A torch cable for robot welding carries current, gas and wire together. At the feeder's end it needs a plug. Distances are from the face of the feeder's brass block, outward unless stated.

- The block has an 18 mm bore, 16 mm deep, followed by a wider hole. A wire guide begins 27.5 mm inside. An M6 screw, 8 mm inside, bears on the plug from one side.
- The cable has 60 mm² of copper strands round a gas tube of 9 mm bore. Crimp ferrules exist for a 14 mm seat under the strands.
- Gas enters through an M5 hose fitting, 6.5 mm out, on the same side as the screw.
- A 3.4 mm wire liner runs right through. Gas must not escape along it into the feeder.
- A plastic housing begins 13 mm out; its 2.5 mm end wall has a 24 mm hole and must be held.
- 350 A; argon at 2 bar.
- 2,000 needed each year.

All functions lie on one axis, so I turn the pin from C360 brass bar and drill it from both ends.

The front, 17.96 mm thick and 27 mm long, fills the block's bore and ends half a millimetre before the wire guide. A milled recess, 7 mm wide and 1 mm deep, takes the M6 screw, which then clamps, turns and retains the pin correctly. A 26 mm shoulder sets the depth.

Gas enters a 6 mm bore round the liner: π/4 × (6² − 3.4²) = 19 mm² stay free. Toward the feeder the bore narrows to 3.5 mm, so that the liner slides in. Alone, that 0.1 mm of play would let some 4 l/min past at 2 bar, so the tip has a counterbore of 6.6 mm, 2.5 mm deep, for a 3.5 × 2 mm O-ring round the liner. The room of (6.6 − 3.4) / 2 = 1.6 mm squeezes the ring by a fifth. The wire guide, half a millimetre ahead, keeps the ring in; a 1.5 mm ring could creep half out of its seat. No ring seals on a bare steel coil, so I ask the cable's designer for a liner with a smooth plastic sheath, 3.4 mm over all.

The tail steps from a 14 mm land for the strands to a 9 mm spigot for the gas tube, each with two grooves for its crimp to bite. At the land's groove 104 mm² of brass remain, or 3.4 A/mm² at most. A 3 mm groove in the body holds the housing's wall.

CAD program (CadQuery, mm):

```python
"""Power pin. z = 0 is where the plastic housing begins, 13 mm outward of the block's face; z rises into the feeder."""

import cadquery as cq

LEAD_IN = 0.5
PLAY = 0.04  # off a spigot's diameter


def groove(d, z, width):
    """A turned groove, from z up."""
    return cq.Workplane("XY", origin=(0, 0, z)).circle(d).circle(d / 2).extrude(width)


BODY_D = 26
TAIL_BORE = 6
TAIL_SPIGOT = 9
TAIL_LAND = 14
LAND_START = -9
SPIGOT_START = -31
TAIL_END = -47
TAIL_GROOVES = [(TAIL_SPIGOT - 0.8, -42, 2), (TAIL_SPIGOT - 0.8, -37, 2), (TAIL_LAND - 1, -25, 2), (TAIL_LAND - 1, -18, 2)]

PIN_GROOVE = (24, -3, 3)
PIN_SHOULDER, PIN_TIP, PIN_PLUG, PIN_ROOM, PIN_LOCK = 13, 40, 18, 11, 21
WIRE_LINER_D = 3.4
LINER_BORE = WIRE_LINER_D + 0.1  # the liner slides in
RING_SEAT_D, RING_SEAT_DEPTH = 6.6, 2.5  # for an O-ring 3.5 x 2 round the liner, squeezed by a fifth

plug_r = (PIN_PLUG - PLAY) / 2
seat_z = PIN_TIP - RING_SEAT_DEPTH

# Radius and z all round, with a lead-in on each square outer edge.
POWER_PIN = [
    # outside, upwards
    (TAIL_SPIGOT / 2 - 0.7, TAIL_END),
    (TAIL_SPIGOT / 2, TAIL_END + 3),
    (TAIL_SPIGOT / 2, SPIGOT_START),
    (TAIL_LAND / 2 - LEAD_IN, SPIGOT_START),
    (TAIL_LAND / 2, SPIGOT_START + LEAD_IN),
    (TAIL_LAND / 2, LAND_START),
    (BODY_D / 2 - LEAD_IN, LAND_START),
    (BODY_D / 2, LAND_START + LEAD_IN),
    (BODY_D / 2, PIN_SHOULDER - LEAD_IN),
    (BODY_D / 2 - LEAD_IN, PIN_SHOULDER),
    (plug_r, PIN_SHOULDER),
    (plug_r, PIN_TIP - LEAD_IN),
    (plug_r - LEAD_IN, PIN_TIP),
    # bore, downwards
    (RING_SEAT_D / 2 + LEAD_IN, PIN_TIP),
    (RING_SEAT_D / 2, PIN_TIP - LEAD_IN),
    (RING_SEAT_D / 2, seat_z),
    (LINER_BORE / 2 + LEAD_IN, seat_z),
    (LINER_BORE / 2, seat_z - LEAD_IN),
    (LINER_BORE / 2, PIN_ROOM + 0.5),
    (TAIL_BORE / 2, PIN_ROOM),
    (TAIL_BORE / 2, TAIL_END),
]

# M5 into the bore, under a spotface
GAS_PORT = (
    cq.Workplane("YZ", origin=(BODY_D / 2 - 1.2, 0, PIN_SHOULDER / 2))
    .circle(10 / 2)
    .extrude(1.5)
    .union(cq.Workplane("YZ", origin=(BODY_D / 2 - 1.2, 0, PIN_SHOULDER / 2)).circle(5 / 2).extrude(-10.2))
)

# A milled slot with round ends, from its floor up.
PIN_RECESS = cq.Workplane("YZ", origin=(PIN_PLUG / 2 - 1, 0, PIN_LOCK)).slot2D(8 + 7, 7).extrude(1)

result = (
    cq.Workplane("XZ")
    .polyline(POWER_PIN)
    .close()
    .revolve(360, (0, 0, 0), (0, 1, 0))
    .cut(groove(*PIN_GROOVE))
    .cut(GAS_PORT)
    .cut(PIN_RECESS)
)
for sizes in TAIL_GROOVES:
    result = result.cut(groove(*sizes))
```
